A drone's satellite antenna, with a compass inside, stands on a thin mast above the arm. This part joins the two. Datum: the antenna's flat underside on the mast's axis; z runs down toward the mast.

- Antenna: a round puck, 62 mm across, 13 mm high, 45 g, fixed by adhesive tape so that it can be peeled off and changed.
- Its lead, 3 mm thick, leaves the underside straight down, 22 mm from the axis.
- Mast: a 5 mm aluminium rod, its end 4 mm below the datum, joined for good.
- No magnetic material, because of the compass.
- Vibration in flight, rain, spray chemicals.
- One per aircraft, 120 a year.

Tape wants area and the mast wants depth, so the seat is a disc that tapers into a boss. It is round throughout, and I turn it from 6061-T6 bar, which the compass does not feel.

The lead's near side lies 20.5 mm from the axis. A disc 40 mm across clears it by 0.5 mm and gives the tape about 12.6 cm². The disc's rim is 2 mm thick, and from there the boss narrows from 18 mm to 9 mm at its end, 14 mm below the antenna. That keeps metal where the mast's bending arrives and little elsewhere.

The mast enters a blind hole 10 mm deep, which leaves the 4 mm asked for under the antenna. The hole is 5.3 mm across: 0.15 mm all round for adhesive, with about 1.8 mm of wall left at its mouth.

The model, in FreeCAD:

```python
"""Antenna seat."""

import FreeCAD as App
import Part
from FreeCAD import Vector

BOND = 0.3
MAST_D = 5
SEAT_D = 40
SEAT_H = 14
SEAT_DEPTH = 10


def half_section(points):
    """A section to revolve about z, from (radius, height) corners."""
    corners = [Vector(r, 0, z) for r, z in points]
    return Part.Face(Part.makePolygon(corners + corners[:1]))


SEAT_OUTSIDE = [(0, 0), (SEAT_D / 2, 0), (SEAT_D / 2, 2), (9, 3), (4.5, SEAT_H)]

seat = half_section([*SEAT_OUTSIDE, (0, SEAT_H)]).revolve(Vector(0, 0, 0), Vector(0, 0, 1), 360)
seat = seat.cut(
    Part.makeCylinder(MAST_D / 2 + BOND / 2, SEAT_DEPTH, Vector(0, 0, SEAT_H - SEAT_DEPTH))
)

result = seat
Part.show(result)
```
